Every step bends the toes of a prosthetic foot up by 25 degrees, and this piece, with a shorter strip cemented on top of it, has to spring them back. Distances run forward from the ankle bolt: the wooden keel above is flat from 70 to 96 mm, 44 mm wide, then curves up with a radius of 40 mm to its nose at 118 mm; the upper strip is 2 mm thick and ends at 164 mm; a rubber pad lies 4 mm below the keel's flat from 91 mm on; and the foam toes, moulded round the strips, end at 186 mm. It works in damp, and 5,000 are needed a year.

A piece that bends at each step and must not stretch lengthwise suggests belting, nylon fabric in rubber. It comes as sheet, and a steel-rule die cuts outline and holes in one go.

The room between upper strip and pad leaves 2 mm of thickness. Round the keel's curve the pair bends on a radius of 42 mm at the tightest, so the outer face stretches by 2 / 42, under 5%. Fatigue life is to be tested.

The strip starts at 73 mm, 40 mm wide to stay on the keel, spreads to 60 mm at the ball to carry all the toes, and ends at 172 mm. That is 8 mm beyond its partner, so the stiffness fades in steps. Corners have a 6 mm radius.

Three 3.5 mm holes at 80 and 90 mm take wood screws, behind the part that bends. Two 6 mm holes near the tip let the foam lock through.

The part in CadQuery (millimetres):

```python
"""Long toe strip of a right foot.

The ankle bolt is at x = y = 0, the toes point to -x, and the big toe lies at -y. The strip's underside is at z = 0.
"""

import cadquery as cq

STRIP_T, STRIP_R = 2, 6
STRIP_ROOT = [(-73, -20), (-73, 20)]
LONG_STRIP = [*STRIP_ROOT, (-112, 32), (-150, 32), (-172, 4), (-171, -20), (-112, -28)]
STRIP_KEYS, STRIP_KEY_D = [(-154, -9), (-151, 6)], 6                                      # the foam locks through both tips
STRIP_SCREWS = [(-90, 0), (-80, -12), (-80, 12)]                                          # behind where the strips bend
STRIP_SCREW = (3, 16)                             # diameter and length
SCREW_PLAY = 0.5

strip = (
    cq.Workplane("XY")
    .polyline(LONG_STRIP)
    .close()
    .extrude(STRIP_T)
    .edges("|Z")
    .fillet(STRIP_R)
    .faces(">Z")
    .workplane(origin=(0, 0, 0))
    .pushPoints(STRIP_SCREWS)
    .hole(STRIP_SCREW[0] + SCREW_PLAY)
    .pushPoints(STRIP_KEYS)
    .hole(STRIP_KEY_D)
)

result = strip
```
